We need one wheel that serves both as road wheel and as front idler in a rubber track, 350 a year. Its axle stands 90 mm above the floor, and belt and cleats take up 25 mm of that. The belt is 76 mm wide. Along its middle run guide lugs 12 mm high and 20 mm wide, which must pass freely.

The wheel turns on two sealed 6004 bearings, 20 × 42 × 12 mm, on a fixed stub axle. The axle's collar and end washer stand 56.3 mm apart. Between them the bearings are held on the axle by retaining compound, with their outer end faces 56 mm apart, centred on the belt. The next axle is 190 mm away.

The worst load is 4.6 kN across the axle, when a jolt drives the idler to the end of its spring. Speed is about 120 rpm, in mud and water. The whole robot may weigh only 400 kg, and fourteen of these are on it.

With fourteen wheels on the robot, mass decides the material. In 6061 a wheel weighs about 1.5 kg; the same shape in steel would weigh 4.4 kg. It is turned from bar, since everything but four small holes is round.

Axle height less belt and cleats gives a radius of 65 mm, so the wheel is 130 mm across. It is 60 mm wide, and a 24 mm groove in the middle leaves the lugs 2 mm on each side. The groove is 20 mm deep, which leaves 8 mm under the lugs for mud.

The bearings press into 42 mm seats, 14 mm deep from each end, and so sit 2 mm inside the faces. Between the seats the bore narrows to 37 mm, and its shoulders set the bearings' spacing. Each bearing takes about 2.3 kN at the worst jolt. The wheel's two outer edges have 2 mm chamfers, so that they do not cut into the belt. The groove's two edges at the rim press on the belt too, beside the lugs, and would cut into it there if they were sharp, so they have 1 mm chamfers. Four 6 mm holes go through the outer rim.

CAD program (FreeCAD, mm):

```python
"""Wheel. z runs outward along the axle from the face next to the robot; the belt's middle lies at z = 30."""

import math
import FreeCAD as App
import Part
from FreeCAD import Vector

TIGHT = 0.02  # interference of the N7 bearing seats
LEAD_IN = 0.5
WHEEL_D = 130
WHEEL_W = 60
WHEEL_GROOVE = 24
LUG_H = 12


def polar(r, angle):
    return r * math.cos(math.radians(angle)), r * math.sin(math.radians(angle))


def circle_of(pcd, count, start=0):
    return [polar(pcd / 2, start + 360 * k / count) for k in range(count)]


def holes(d, centres, start, end):
    way = Vector(0, 0, end - start)
    return [Part.makeCylinder(d / 2, abs(end - start), Vector(x, y, start), way) for x, y in centres]


def seats(d, centres, mouth, end):
    """Reamed or bored holes, with a lead-in at the mouth."""
    way = Vector(0, 0, end - mouth)
    return holes(d, centres, mouth, end) + [
        Part.makeCone(d / 2 + LEAD_IN, d / 2 - LEAD_IN, 2 * LEAD_IN, Vector(x, y, mouth), way) for x, y in centres
    ]


def turned(*corners):
    """Revolves corners (diameter, z) about z; a third number chamfers that corner."""
    points, spots = [], [Vector(c[0] / 2, 0, c[1]) for c in corners]
    for c, before, p, after in zip(corners, spots[-1:] + spots, spots, spots[1:] + spots[:1]):
        points += [p + (q - p).normalize() * c[2] for q in (before, after)] if len(c) > 2 else [p]
    profile = Part.Face(Part.makePolygon(points + points[:1]))
    return profile.revolve(Vector(0, 0, 0), Vector(0, 0, 1), 360)


a, b = (WHEEL_W - WHEEL_GROOVE) / 2, (WHEEL_W + WHEEL_GROOVE) / 2
root = WHEEL_D - 2 * LUG_H - 16
part = turned((37, 0), (WHEEL_D, 0, 2), (WHEEL_D, a, 1), (root, a), (root, b), (WHEEL_D, b, 1), (WHEEL_D, WHEEL_W, 2), (37, WHEEL_W))
cutters = seats(42 - TIGHT, [(0, 0)], 0, 14)  # 6004
cutters += seats(42 - TIGHT, [(0, 0)], WHEEL_W, WHEEL_W - 14)
cutters += holes(6, circle_of(102, 4, 45), WHEEL_W, b)
for cutter in cutters:
    part = part.cut(cutter)

result = part.removeSplitter()
Part.show(result)
```
